This is the core of the screw that feeds seed and fertiliser out of the drone's hopper.

Measure from the bottom of the gearmotor's socket. The socket is a hexagon 14.1 mm across flats, open at 16 mm. A moulded end disc sits from 17 to 25 mm and four moulded screw turns from 25 to 265 mm. All five must turn with the core, and their bores will follow whatever section you choose. A 6001 bearing (12 mm bore, inner ring 17.1 mm outside, 8 mm wide) begins at 266 mm, and the pocket behind it ends at 278.5 mm.

The bearing stays in its housing. Farm staff pull that housing off by hand for cleaning and then draw the screw out the same way, so neither end may stick.

Torque is 3 N m, with peaks of 3.9 N m, at 900 rpm. Fertiliser and water reach everything. 10,000 a year.

The motor's socket is already a hexagon, so the core keeps that shape along its whole working length. Hexagon bar, 14 mm across flats, then drives the end disc and all four screw turns without keys or pins, and only one end needs turning.

Strength is no issue. Even a 14 mm round bar, which is smaller than the hexagon, would see only 7 MPa of shear at 3.9 N m. Stainless 303 turns easily, but the sulphur that it owes this to lets it pit in wet fertiliser, which often holds chlorides, and a pitted journal may stick in the bearing. The bar must be changed to stainless 316 before the part is made; that turns more slowly but resists pitting much better.

The hexagon runs from 0.5 to 266 mm, which puts 15.5 mm of it in the socket with 0.1 mm of play. There it steps down to a journal 11.98 mm in diameter and 10 mm long. That slides into the 12 mm bearing by hand, and a 0.5 mm chamfer helps it to find the bore. The hexagon's corners are 16.2 mm across, so its shoulder touches only the bearing's inner ring.

The part in build123d (millimetres):

```python
"""Auger shaft. The bottom of the gearmotor's socket lies at y = -22, and the shaft runs from there toward -y."""

from build123d import *

AUGER_PITCH = 60
AUGER_HEX = 14
AUGER_START = -47
FLIGHTS = 4
DRIVE_Y = -12
PLANES = {"X": Plane.YZ, "Y": Plane.XZ, "Z": Plane.XY}
WAYS = {"X": Vector(1, 0, 0), "Y": Vector(0, 1, 0), "Z": Vector(0, 0, 1)}


def outline(*points):
    """A sketch through (u, v) or (u, v, corner radius)."""
    if sum(a[0] * b[1] - a[1] * b[0] for a, b in zip(points, points[1:] + points[:1])) < 0:
        points = points[::-1]
    with BuildSketch() as sketch:
        Polygon(*[p[:2] for p in points], align=None)
        for u, v, radius in (p for p in points if len(p) > 2 and p[2]):
            fillet(sketch.vertices().sort_by_distance((u, v, 0))[0], radius)
    return sketch.face()


def hexagon(flats, u=0, v=0, sides=6, turn=0):
    with BuildSketch() as sketch, Locations((u, v)):
        RegularPolygon(flats / 2, sides, major_radius=False, rotation=turn)
    return sketch.face()


def pad(sketch, axis, start, end, draft=0):
    """The sketch extruded along an axis, narrowing toward the end. Its u, v are y, z along X; x, z along Y; x, y along Z."""
    way = WAYS[axis]
    solid = Solid.extrude(Pos(way * start) * PLANES[axis].location * sketch.face(), way * (end - start))
    if draft:
        sides = [f for f in solid.faces() if abs(f.normal_at().dot(way)) < 1e-6]
        solid = solid.draft(sides, Plane(way * start, z_dir=way * (end - start)), draft)
    return solid


def turned(*profile, axis="Z"):
    """A profile of (radius, place along the axis) revolved."""
    solid = Solid.revolve(Plane.XZ.location * outline(*profile), 360, Axis.Z)
    return {"X": Rot(0, 90, 0), "Y": Rot(-90, 0, 0), "Z": Rot(0, 0, 0)}[axis] * solid


def grow(*solids):
    add([s for solid in solids for s in solid.solids()])


AUGER_END = AUGER_START - FLIGHTS * AUGER_PITCH
AUGER_SHAFT = (DRIVE_Y - 10.5, AUGER_END - 1, AUGER_END - 11, 11.98)     # front end, shoulder, rear end, journal (slides in a 6001)

front, shoulder, rear, d = AUGER_SHAFT
with BuildPart() as part:
    grow(pad(hexagon(AUGER_HEX, turn=30), "Y", front, shoulder), turned((0, shoulder), (d / 2, shoulder), (d / 2, rear + 0.5), (d / 2 - 0.5, rear), (0, rear), axis="Y"))

result = part.part
```
